A palletizing robot stands on a round steel pedestal. This part forms the wall between its floor ring and its top plate.

- The top plate is 1,016 mm across, and the wall's outside is to be flush with it.
- The floor ring has a 900 mm bore and a 1,300 mm outside. The two plates' facing sides are 481.6 mm apart.
- Two equal parts close the circle, so 120 are needed a year.
- Together they carry 15 kN of weight, 28 kN m of tilting and 15 kN m of twist.
- Under that tilting the wall may let the arm sink by no more than 0.1 mm at 2.7 m from the axis.
- Both plates are weldable mild steel. The place is dry and indoors.

Stiffness governs here, not strength. As a closed ring of 9.53 mm wall, the two halves have a second moment of π × 503³ × 9.53 = 3.8 × 10⁹ mm⁴. The drum then tilts by 28 × 10⁶ × 481.6 / (210,000 × 3.8 × 10⁹) = 0.000017 rad, or 0.05 mm at 2.7 m. The bending stress is under 4 MPa.

Each half is an S235 strip, laser-cut and rolled to a half round with an outside radius of 508 mm. A half needs 1,581 mm of strip and weighs 57 kg, so it is easier to roll and handle than a full ring; the price is a second upright seam. The edges stay square and there are no holes, because the wall is only welded: to its twin, to the ring below and to the plate above.

The model, in CadQuery:

```python
"""Pedestal shell. One of two rolled halves."""

import cadquery as cq

PEDESTAL_HEIGHT = 540
PEDESTAL_D = 1016
PEDESTAL_WALL = 9.53
PEDESTAL_TOP = 33
FLOOR_FLANGE = 25.4

SHELL_HEIGHT = PEDESTAL_HEIGHT - PEDESTAL_TOP - FLOOR_FLANGE
SHELL_R = PEDESTAL_D / 2
BORE_R = SHELL_R - PEDESTAL_WALL

shell = (
    cq.Workplane("XY")
    .moveTo(SHELL_R, 0)
    .threePointArc((0, SHELL_R), (-SHELL_R, 0))
    .lineTo(-BORE_R, 0)
    .threePointArc((0, BORE_R), (BORE_R, 0))
    .close()
    .extrude(SHELL_HEIGHT)
)

result = shell
```
